A flat copper bar, 50 x 5 mm, runs up the outside of a transformer's foil coil. Resin-rich glass cloth is then wound tight over coil and bar. Beside the bar it would span a hollow, so we need a piece to fill that on each side.

Take the middle of the bar's underside as datum. The foil's surface is flat there for about 30 mm to each side. It then falls away as an arc of radius 116, whose centre is 112 below the datum; the corner is blended at radius 10. The bar's edges are 25 from its middle.

The coil is 480 high. The last 8 mm at each end are poured with resin, which needs a floor beside the bar. The piece must insulate and stand class F heat, 155 °C. Two for each of three coils, 300 units a year: 1800.

The hollow has the same section over the coil's height, so a pultruded glass-fibre wedge, sawn to length, fills it. The material insulates and stands the heat.

Against the bar the wedge is 5 deep, level with the bar's top. From there its outer face falls straight at 26°, along the line that just touches the 116 radius. Tight cloth takes this line by itself, so it bears on the wedge all the way. The underside follows the foil: flat, blend, then arc.

Carried on until it met the foil, the wedge would be 26 wide and end in a feather edge that breaks. I stop it at 12.5, where it is still 1.1 thick. The cloth's resin fills the small step.

Its length is 480 - 2 x 8 = 464, so that its ends are the floor for the poured resin. Turned end for end, the same piece fits the bar's other side. It is bedded in epoxy paste.

The part in CadQuery (millimetres):

```python
"""Outer filler. The origin is the coil's middle, with z along its height; the middle of the bar's underside lies at x = 0, y = 172."""

import cadquery as cq
from math import acos, atan2, cos, degrees, hypot, radians, sin, sqrt

COIL_H = 480
OVAL = 60
LV_R = 90
LV_PACK = 7.5
LV_DUCT = 10
FOIL_H = 440
DUCT_SHEET = 0.5  # on both faces of the duct
LV_FLAT, FLAT_BLEND = 4, 10  # the mandrel's flat under the lead bars
EDGE_STRIP_H = 12  # wound in beside the foil, under the resin seal
SEAL_H = (COIL_H - FOIL_H) / 2 - EDGE_STRIP_H
FILLER_H = COIL_H - 2 * SEAL_H
FILLER_W = 12.5  # the wedge tapers to about 1; the cloth's resin closes that step
DUCT_R = LV_R + LV_PACK + DUCT_SHEET + LV_DUCT / 2
OUTER_PACK_R = DUCT_R + LV_DUCT / 2 + DUCT_SHEET
LV_OUT = OUTER_PACK_R + LV_PACK
BAR_W = 50
BAR_T = 5
PHASE_Y = OVAL + LV_OUT - LV_FLAT


def flank_angle(r, width, reach):
    """Where the flank from a raised flat meets the oval, in degrees from the flat's middle."""
    return degrees(atan2(width / 2, reach - OVAL) + acos(r / hypot(width / 2, reach - OVAL)))


def wedge_section(r, flat, reach):
    """The room beside a lead bar, between the oval with its flat and the straight flank."""
    x_in, x_out = BAR_W / 2, BAR_W / 2 + FILLER_W

    # the blend between the flat and the oval
    blend_x = sqrt((r - FLAT_BLEND) ** 2 - (flat - FLAT_BLEND - OVAL) ** 2)
    k = r / (r - FLAT_BLEND)
    blend_end = (k * blend_x, OVAL + k * (flat - FLAT_BLEND - OVAL))

    a = radians(flank_angle(r, BAR_W, reach))
    oval_y = OVAL + sqrt(r**2 - x_out**2)
    flank_y = OVAL + (r - x_out * sin(a)) / cos(a)

    return (
        cq.Workplane("XY")
        .moveTo(x_in, reach)
        .lineTo(x_in, flat)
        .lineTo(blend_x, flat)
        .tangentArcPoint(blend_end, relative=False)
        .tangentArcPoint((x_out, oval_y), relative=False)
        .lineTo(x_out, flank_y)
        .close()
    )


result = wedge_section(LV_OUT, PHASE_Y, PHASE_Y + BAR_T).extrude(FILLER_H / 2, both=True)
```
